Close the underside of a robot's hollow base, and carry the cable loop that lies in it. Datum: the robot's vertical axis at floor level, with x toward the supply plugs. Four bosses with M6 threads face down at 13 mm height, on a 560 mm circle at -30°, 60°, 150° and 240°. The base's feet come in to a radius of 293 mm. Between them the hollow reaches out to as much as 380 mm, and its walls end 5 mm above the floor.

The loop weighs about 3 kg and twists as the robot turns 160° either way. Its end must be held at x = 232 mm, 60 mm up, where the bundle runs along x through a 62 mm opening. A rubber disc 83 mm across grips it there, squeezed by a 96 by 84 mm plate on four M5 standoffs, at ±38 mm across and ±24 mm in height from the bundle's middle. The standoffs press into 7.1 mm holes. Oil mist and dust are about. 300 a year.

One piece can carry the loop and hold its end if the cable's anchor is bent up out of the floor. Alone it does not close the base: up to 90 mm stays open round the disc between the feet, and the notch leaves a hole of about 112 by 50 mm behind the tab. So I ask the base's designer for a strip of closed-cell NBR foam, glued under the base's walls from foot to foot before it is set down, 7 mm wide and 8 mm thick; squeezed to 5 mm, it shuts the hollow against the floor. I cut a 580 mm disc from 4 mm 5052-H32 aluminium, which folds well and gives the standoffs enough metal to press into. The disc clears the feet by 3 mm.

A notch 112 mm wide frees a tab 100 mm wide, so there are 6 mm of relief at each side of the bend. In the flat blank the tab reaches about 35 mm past the disc's edge. The tab folds up with a radius of 6 mm inside and 10 mm outside, and its inner face stands at x = 232 mm. For this sheet handbooks ask for an inside radius of 1.5 times the thickness; at 4 mm, only one thickness, the fold may crack. The tab rises 97 mm from the underside, which covers the whole squeeze plate. The 62 mm hole sits 51 mm up, since the underside is 9 mm off the floor.

Four 8 mm holes take the M6 screws from below, with play for the cast bosses.

The part in FreeCAD (millimetres):

```python
"""Harness pan. Its underside is z = 0, and x runs to the plugs"""

import math
import FreeCAD as App
import Part
from FreeCAD import Vector


def polar(r, angle, x=0, y=0):
    return x + r * math.cos(math.radians(angle)), y + r * math.sin(math.radians(angle))


def bolt_circle(d, count, start=None):
    return [polar(d / 2, (180 / count if start is None else start) + 360 * k / count) for k in range(count)]


def pairs(*points):
    return [(side * x, y) for x, y in points for side in (1, -1)]


PLUG_ANGLE = 30
PAN_R = 290
PAN_Z = 9
PAN_T = 4
PAN_FOLD = 6  # inside radius of the tab's fold: 1.5 thicknesses, so that the sheet doesn't crack
PAN_HOLES = bolt_circle(560, 4, 0)
TAB_X, TAB_HALF, TAB_TOP, CLAMP_Z = 232, 50, 106, 60  # the pan's tab, toward the plugs
GUIDE_BORE = 62
CLAMP_HOLES = pairs((38, 24), (38, -24))
X, Y, Z = Vector(1, 0, 0), Vector(0, 1, 0), Vector(0, 0, 1)


def rounds(points, way, d, length):
    return [Part.makeCylinder(d / 2, length, p, way) for p in points]


def bent_tab(root, top):
    """The tab's folded sheet, drawn at its low y side and extruded across."""
    def at(x, z):
        return Vector(x, -TAB_HALF, z)

    outside, bend = TAB_X + PAN_T, PAN_FOLD + PAN_T
    x, z = TAB_X - PAN_FOLD, bend  # centre of the fold
    edges = [
        Part.LineSegment(at(root, 0), at(x, 0)),
        Part.Arc(at(x, 0), at(*polar(bend, -45, x, z)), at(outside, z)),
        Part.LineSegment(at(outside, z), at(outside, top)),
        Part.LineSegment(at(outside, top), at(TAB_X, top)),
        Part.LineSegment(at(TAB_X, top), at(TAB_X, z)),
        Part.Arc(at(TAB_X, z), at(*polar(PAN_FOLD, -45, x, z)), at(x, PAN_T)),
        Part.LineSegment(at(x, PAN_T), at(root, PAN_T)),
        Part.LineSegment(at(root, PAN_T), at(root, 0)),
    ]
    return Part.Face(Part.Wire([e.toShape() for e in edges])).extrude(Y * (2 * TAB_HALF))


PAN_SCREWS = [App.Rotation(Z, -PLUG_ANGLE).multVec(Vector(x, y, 0)) for x, y in PAN_HOLES]
PAN_NOTCH, STANDOFF_HOLE = (TAB_X - 3 * PAN_T, PAN_R + 9, -TAB_HALF - 6, TAB_HALF + 6), 7.1

x0, x1, y0, y1 = PAN_NOTCH
pan = Part.makeCylinder(PAN_R, PAN_T)
pan = pan.cut(Part.makeBox(x1 - x0, y1 - y0, PAN_T, Vector(x0, y0, 0)))
pan = pan.fuse(bent_tab(x0, TAB_TOP - PAN_Z)).removeSplitter()

holes = rounds([Vector(TAB_X, 0, CLAMP_Z - PAN_Z)], X, GUIDE_BORE, PAN_T)
holes += rounds([Vector(TAB_X, y, CLAMP_Z - PAN_Z + z) for y, z in CLAMP_HOLES], X, STANDOFF_HOLE, PAN_T)
holes += rounds(PAN_SCREWS, Z, 8, PAN_T)
pan = pan.cut(holes)

result = pan
Part.show(result)
```
